A racing quadcopter's arm ends in a 5 mm thick head that needs protection from gates and ground. From the motor's axis, x outward, the head's corners (x, y, radius) are (-16, -4.5, 20), (0.5, -12.3, 9), (12.3, -12.3, 8), (12.3, -2.8, 2), (11, 0, 3), (13, 3, 2), (14.5, 12, 2), (4, 12.3, 4), (0.5, 11.2, 3), (-4.5, 13.3, 4) and (-12.5, 4.5, 12); inward it is 9 mm wide. Four M3 button screws, heads 5.7 by 1.65 mm, come from below on a 16 mm circle at 45 degrees and enter the motor by 3 mm. They must not work loose under 15 N of thrust. A key reaches the motor's centre from below. The ground is 4 mm under the arm, and the motor's turning bell 5.6 mm above it. 400 a year of this hand.

The outline is irregular and the number small, so I print it in PETG, standing on its sole and filled solid. It is a cup pushed up over the head, with 0.2 mm of play and a 1.8 mm wall.

The floor is 2 mm. With a screw head under it that makes 3.65 mm, inside the 4 mm to the ground. The wall ends 0.8 mm above the arm's top, well below the bell.

Plastic under a screw creeps, and all four screws through the floor could let the motor loosen. So two diagonal holes are 3.4 mm, and their screws hold the guard. The other two are 6.2 mm, and let the heads pass and bear on the arm itself. The two on the plastic will still lose some of their clamp, so all four screws get thread locker on their tips, kept off the PETG. The two on the arm are tightened to 0.6 N m, the two on the floor to 0.15 N m at most.

The collar runs 19 mm inward and stops there, open to the arm. A 6.5 mm hole admits the key. The inner rim is chamfered to start the cup over the head, and five small flutes mark the outer wall. PETG is stiff, so it takes scrapes better than it cushions blows.

The part in FreeCAD (millimetres):

```python
"""Motor guard. Cups the arm's head from below; the prong lies on +Y for sense 1.
Two screws hold it; the heads of the other two pass through its floor and clamp the motor straight to the arm."""

import math
import FreeCAD as App
import Part
from FreeCAD import Vector

M3_CLEAR = 3.2
PRINT_PLAY = 0.2
LEAD_IN = 0.3
ARM_W = 9
MOTOR_PCD, SHAFT_RELIEF = 16, 6.5  # standard 2207 base: four M3 on a 16 mm circle
ARM_HEAD = [(-16, -ARM_W / 2, 20), (0.5, -12.3, 9), (12.3, -12.3, 8), (12.3, -2.8, 2), (11, 0, 3), (13, 3, 2), (14.5, 12, 2),
            (4, 12.3, 4), (0.5, 11.2, 3), (-4.5, 13.3, 4), (-12.5, ARM_W / 2, 12)]
GUARD_FLOOR, GUARD_WALL, GUARD_H, GUARD_COLLAR, GUARD_EDGE = 2, 1.8, 7.8, 19, 0.4
GUARD_BEVEL, GUARD_FLUTE_D, GUARD_FLUTES = 0.7, 2, [(14.8, -2.3), (14.1, 0), (3.9, 14.8), (1.8, 14.3), (-0.5, 14.4)]
GUARD_HEAD_HOLE = 6.2


def polar(radius, degrees):
    return radius * math.cos(math.radians(degrees)), radius * math.sin(math.radians(degrees))


def rounded(corners):
    """A polygon of (x, y, radius) corners."""
    points = [Vector(x, y, 0) for x, y, radius in corners]
    bends = []
    for i, (x, y, radius) in enumerate(corners):
        corner = points[i]
        if not radius:
            bends.append((corner,))
            continue
        back = (points[i - 1] - corner).normalize()
        ahead = (points[(i + 1) % len(points)] - corner).normalize()
        half = back.getAngle(ahead) / 2
        reach = radius / math.tan(half)
        middle = (back + ahead).normalize() * (radius / math.sin(half) - radius)
        bends.append((corner + back * reach, corner + middle, corner + ahead * reach))
    edges = []
    for i, bend in enumerate(bends):
        edges.append(Part.LineSegment(bends[i - 1][-1], bend[0]).toShape())
        if len(bend) == 3:
            edges.append(Part.Arc(*bend).toShape())
    return Part.Face(Part.Wire(edges))


def arm_outline():
    """About the motor's axis. The root points to -X; it is cut off square, clear of the guard's collar."""
    half, end = ARM_W / 2, -GUARD_COLLAR - 10
    return rounded([(end, half, 0), (end, -half, 0), *ARM_HEAD])


def motor_screws():
    return [polar(MOTOR_PCD / 2, 45 + 90 * k) for k in range(4)]


def edges_at(shape, z):
    return [e for e in shape.Edges if abs(e.BoundBox.ZMin - z) < 0.01 and abs(e.BoundBox.ZMax - z) < 0.01]


def hole(x, y, diameter):
    return Part.makeCylinder(diameter / 2, GUARD_H + 2, Vector(x, y, -1))


sense = 1

head = arm_outline()
guard = head.makeOffset2D(PRINT_PLAY + GUARD_WALL).extrude(Vector(0, 0, GUARD_H))
guard = guard.common(Part.makeBox(60, 60, GUARD_H + 2, Vector(-GUARD_COLLAR, -30, -1)))
guard = guard.makeChamfer(GUARD_EDGE, edges_at(guard, 0))
guard = guard.makeChamfer(GUARD_BEVEL, edges_at(guard, GUARD_H))

pocket = head.makeOffset2D(PRINT_PLAY).extrude(Vector(0, 0, GUARD_H))
pocket.translate(Vector(0, 0, GUARD_FLOOR))
guard = guard.cut(pocket)

lead_in = []
for edge in edges_at(guard, GUARD_H):
    middle = edge.valueAt((edge.FirstParameter + edge.LastParameter) / 2)
    if head.distToShape(Part.Vertex(middle - Vector(0, 0, GUARD_H)))[0] < 2 * PRINT_PLAY:
        lead_in.append(edge)
guard = guard.makeChamfer(LEAD_IN, lead_in)

holes = [hole(x, y, GUARD_FLUTE_D) for x, y in GUARD_FLUTES]
holes += [hole(x, y, M3_CLEAR + PRINT_PLAY) for x, y in motor_screws()[::2]]
holes += [hole(x, y, GUARD_HEAD_HOLE) for x, y in motor_screws()[1::2]]
holes.append(hole(0, 0, SHAFT_RELIEF))
for tool in holes:
    guard = guard.cut(tool)
if sense < 0:
    guard = guard.mirror(Vector(0, 0, 0), Vector(0, 1, 0))

result = guard
Part.show(result)
```
